Wanted: the small bevel gear that sits on a toy's wheel motor, 200,000 a year.

It meshes at right angles with a moulded gear of 24 straight teeth, module 0.5, face width 2.4 mm, and must turn one and a half times as fast. Take the point where both axes cross as datum. The motor's front face is 13 mm from it.

The motor's shaft is 3 mm thick. It is round for the first 1.95 mm from that face, then has a flat, which leaves 2.5 mm, up to its end 10 mm from the face. The gear has to stay put along the shaft, although the teeth push it toward the motor.

The wheel runs at 120 rpm. Stalled, it takes 0.034 N m. The mating gear is acetal, greased lightly, indoors.

The ratio gives 24/1.5 = 16 teeth, a pitch cone of 33.7° and a pitch diameter of 8 mm. Acetal suits small greased teeth and can be moulded with bore and teeth in one shot.

Stalled, the pinion carries 0.034 × 16/24 = 0.023 N m, or 6.8 N at the middle of the face. With a module of 0.42 mm there and a form factor of 0.3, the teeth see 6.8/(2.4 × 0.42 × 0.3) = 22 MPa, well within acetal's strength.

The bore is a D, 0.08 mm tighter than the shaft, so it presses on and can't slip round. Behind the teeth a 5.8 mm hub runs back to 11.05 mm from the datum, exactly where the shaft's flat begins. The round part forms a step there, and the hub stops on it. That step takes the thrust and sets the mesh without a shim or a gauge.

CAD program (build123d, mm):

```python
"""Bevel pinion. The hub stops on the end of the shaft's flat, which takes the thrust of the teeth."""

import math
from build123d import *

def sin(degrees):
    return math.sin(math.radians(degrees))


def cos(degrees):
    return math.cos(math.radians(degrees))


Z = Vector(0, 0, 1)
DRAFT = 0.7
BEVEL_TEETH = (16, 24)
BEVEL_FACE = 2.4
N20_FACE = 13
N20_SHAFT_D, N20_FLAT = 3, (1.95, 10)  # where the flat starts and the shaft ends
MODULE = 0.5
BACKLASH = 0.12


def rod(at, way, length, d, draft=0.0):
    """A round boss or hole from at along way; with draft it widens as it goes."""
    plane = Plane(origin=at, z_dir=way)
    if draft:
        return Solid.make_cone(d / 2, d / 2 + length * math.tan(math.radians(draft)), length, plane)
    return Solid.make_cylinder(d / 2, length, plane)


def prism(plane, corners, length, draft=0.0, radius=0.0):
    """A polygon of the plane, drawn out along its normal (against it if length is negative); with draft it widens as it goes."""
    face = Face(Wire.make_polygon([plane.from_local_coords(corner) for corner in corners]))
    if radius:
        face = face.fillet_2d(radius, face.vertices())
    way = plane.z_dir * length
    if not draft:
        return Solid.extrude(face, way)
    return Solid.extrude_taper(face if face.normal_at().dot(way) > 0 else -face, way, -draft)


def box(u0, u1, v0, v1):
    return ((u0, v0), (u1, v0), (u1, v1), (u0, v1))


def tooth_flanks(teeth, shift, top, virtual=1.0, dedendum=1.25):
    """Radius and half angle of an involute flank at its foot, middle and tip. virtual stretches it for a bevel gear's back cone."""
    count = teeth * virtual
    pitch = MODULE * count / 2
    base, root = pitch * cos(20), pitch - MODULE * (dedendum - shift)

    def involute(radius):
        angle = math.acos(min(base / radius, 1))
        return math.tan(angle) - angle

    thick = (MODULE * (math.pi / 2 + 2 * shift * math.tan(math.radians(20))) - BACKLASH / 2) / (2 * pitch)
    radii = (root, (max(base, root) + pitch + top) / 2, pitch + top)
    return [(r, math.degrees(thick + involute(pitch) - involute(r)) * virtual) for r in radii]


def toothed(teeth, flank):
    """The outline of a gear whose first tooth points along X."""
    def at(k, level, side):
        radius, half = flank[level]
        return Vector(radius * cos(360 * k / teeth + side * half), radius * sin(360 * k / teeth + side * half))

    edges = []
    for k in range(teeth):
        edges += [Edge.make_three_point_arc(*(at(k, level, -1) for level in (0, 1, 2))), Edge.make_line(at(k, 2, -1), at(k, 2, 1)),
                  Edge.make_three_point_arc(*(at(k, level, 1) for level in (2, 1, 0))), Edge.make_line(at(k, 0, 1), at(k + 1, 0, -1))]
    return Face(Wire(edges))


def bevel(teeth, mate):
    """A straight bevel gear with its apex at the origin and its back toward -Z."""
    cone, reach = math.degrees(math.atan2(teeth, mate)), MODULE * math.hypot(teeth, mate) / 2
    pitch = MODULE * teeth / 2 / cos(cone)
    slopes = [(math.tan(math.radians(cone) + math.atan((r - pitch) / reach)), half) for r, half in tooth_flanks(teeth, 0, MODULE * 0.9, 1 / cos(cone))]

    def at(along, up):
        return along * sin(cone) + up * cos(cone), -along * cos(cone) + up * sin(cone)

    toe, under = reach - BEVEL_FACE, -1.25 * MODULE - 0.3
    tip, back = at(reach, 0.8 * MODULE)[0], at(reach, under)[1]
    with BuildPart() as gear:
        loft([Pos(0, 0, -deep) * toothed(teeth, [(deep * slope, half) for slope, half in slopes]) for deep in (1, reach)], ruled=True)
        with BuildSketch(Plane.XZ):
            Polygon((0, back), (tip, back), (tip, at(reach, 1.5)[1]), at(toe, 1), at(toe, under), (0, at(toe, under)[1]), align=None)
        revolve(axis=Axis.Z, mode=Mode.INTERSECT)
    return gear.part


def d_shaft(d, low, high):
    """The N20's 3 mm shaft with its flat, or the hole for it."""
    return rod((0, 0, low), Z, high - low, d) - prism(Plane.XY.offset(low - 1), box(d / 2 - 0.5, d, -d, d), high - low + 2)


with BuildPart() as part:
    add(bevel(*BEVEL_TEETH))
    add(rod((0, 0, -6), -Z, N20_FACE - N20_FLAT[0] - 6, 5.8, -DRAFT))
    add(d_shaft(N20_SHAFT_D - 0.08, -N20_FACE, 0), mode=Mode.SUBTRACT)

result = part.part
```
